- Closes the end of a worm gear housing and holds the worm's ball bearing in place.
- Datum: the cap's joint face, on the worm's axis.
- Housing: face 84 mm across, bore 52 mm, four M6 threads on a 66 mm circle at 45 degrees.
- Gasket: oil-proof paper, 0.5 mm thick, between the housing's face and the cap. Squeezed to 0.42 mm, it seals the joint and puts the housing's face 0.42 mm inside the datum.
- Bearing: 52 mm outside. The face of its outer ring lies 3.6 mm inside the datum and spans 42 to 52 mm diameter. Leave it about 0.1 mm of play.
- The shaft end and its circlip turn inside a 30 mm circle and reach to 0.1 mm short of the datum.
- Thrust: up to 2,100 N outward, through the outer ring only.
- Oil inside, factory air outside.
- 3,000 a year.

The thrust has to go from the bearing's outer ring straight to the four screws, about 525 N each. A plain iron disc does that. It is sand cast, then turned and drilled in a jig.

A spigot 3.5 mm long stops 0.1 mm short of the bearing. At 51.93 mm diameter it slips into the 52 mm bore and centres the cap. A 44 mm recess turns its end into a ring that touches only the outer race. That ring has about 600 mm² of area, so 2,100 N presses it with only 3.5 MPa.

The recess runs 1 mm past the joint face, which leaves 1.1 mm in front of the turning shaft end. The disc is 6.5 mm thick, 5.5 mm over the recess. The holes are 6.6 mm, and the outer edge has a 1 mm chamfer.

The part in build123d (millimetres):

```python
"""Worm cap."""

import math
from build123d import *

SLIP = 0.07
UNC, PIPE = 9.525, 13.157  # 3/8-16 and R1/4
CLEAR = {3: 3.4, 4: 4.5, 6: 6.6, UNC: 10.5, PIPE: 13.5}
END_D = 84
END_BORE = 52
END_PCD = 66
CAP_T = 6.5
CAP_SPIGOT, CAP_RECESS, CAP_FLOOR = 3.5, 44, 1
UP, DOWN = (Align.CENTER, Align.CENTER, Align.MIN), (Align.CENTER, Align.CENTER, Align.MAX)
CUT = Mode.SUBTRACT


def polar(r, angle):
    return r * math.cos(math.radians(angle)), r * math.sin(math.radians(angle))


def bolt_circle(d, count=4, start=45):
    return [polar(d / 2, start + 360 * k / count) for k in range(count)]


def drill(places, d, depth):
    with Locations(*places):
        Cylinder(d / 2, depth, align=DOWN, mode=CUT)


def on(plane, points):
    return [plane.location * Pos(*p) for p in points]


def level(z):
    return Plane.XY.offset(z)


with BuildPart() as cap:
    Cylinder(END_D / 2, CAP_T, align=UP)
    chamfer(cap.edges().sort_by(Axis.Z)[-1], 1)
    Cylinder((END_BORE - SLIP) / 2, CAP_SPIGOT, align=DOWN)  # takes the worm's thrust from the bearing's outer ring
    drill([level(CAP_FLOOR)], CAP_RECESS, CAP_FLOOR + CAP_SPIGOT)
    drill(on(level(CAP_T), bolt_circle(END_PCD)), CLEAR[6], CAP_T)

result = cap.part
```
